Shelves in a vacuum oven slide on these parts, two to a shelf, on the side walls of a chamber 305 wide and 457 deep, at up to about 200 °C and among sample vapours. A shelf is 1.9 thick and 440 long, comes within 3.5 of the wall at its ends but stays 11 away over its middle 376, where it also has a notch 16 long that reaches 19 from the wall; its rear lip stands 20.5 high at the ends and 30 high from 11 inwards. The shelf carries 15 kg, must not tip when it is pulled half out, must stop there, and must lift straight out when it is pushed home, and 1,600 rails a year are needed for both walls.

The rail has to support a shelf, hold its tail down, stop it half-way and still let it lift out. One channel of 1.52 mm stainless 304 does this. It is laser cut, bent, welded to the wall and passivated.

The lower flange is 25 wide and 430 long. The upper one is 22 above it, 1.5 over the lip's low ends, and keeps them from rising when the load hangs out. It is only 9 wide and 370 long, so a shelf pushed home passes it with 2 to spare at the side and 3 at each end.

At mid-length a finger 8 wide reaches 16 from the wall. The high part of the lip meets it at 214 out, and the shelf's notch clears it for lifting. The rail is symmetrical about the finger, so one shape fits both walls.

Pushed home, 74 N a rail bends the lower flange to about 74 x 23.5 / (430 x 1.52² / 6) = 10.5 MPa. Pulled out, the load gathers at the front end, and that is still to be tested.

The model, in OpenSCAD:

```openscad
// Rail.

$fn = 96;

BASE_T = 1.52;
RAIL_W = 25;
RAIL_L = 430;
RAIL_GAP = 22;
KEEPER_W = 9;
KEEPER_L = 370;
FINGER_W = 16;
FINGER_L = 8;
eps = 0.01;


module rounded(size, r) {
    offset(r = r) offset(delta = -r) square(size);
}


// Section of the bent sheet, open towards +x.
module folded(w, gap, t) {
    intersection() {
        translate([0, -t]) square([w, gap + 2 * t]);
        difference() {
            translate([0, -t]) rounded([2 * w, gap + 2 * t], 2 * t);
            translate([t, 0]) rounded([2 * w, gap], t);
        }
    }
}


difference() {
    rotate([90, 0, 0])
        linear_extrude(RAIL_L, center = true)
            folded(RAIL_W, RAIL_GAP, BASE_T);

    // The top flange stays only as the keeper and its finger.
    translate([0, 0, RAIL_GAP - 2 * BASE_T])
        linear_extrude(3 * BASE_T + eps)
            difference() {
                square([2 * RAIL_W + 2 * eps, RAIL_L + 2 * eps], center = true);
                square([2 * KEEPER_W, KEEPER_L], center = true);
                square([2 * FINGER_W, FINGER_L], center = true);
            }
}
```
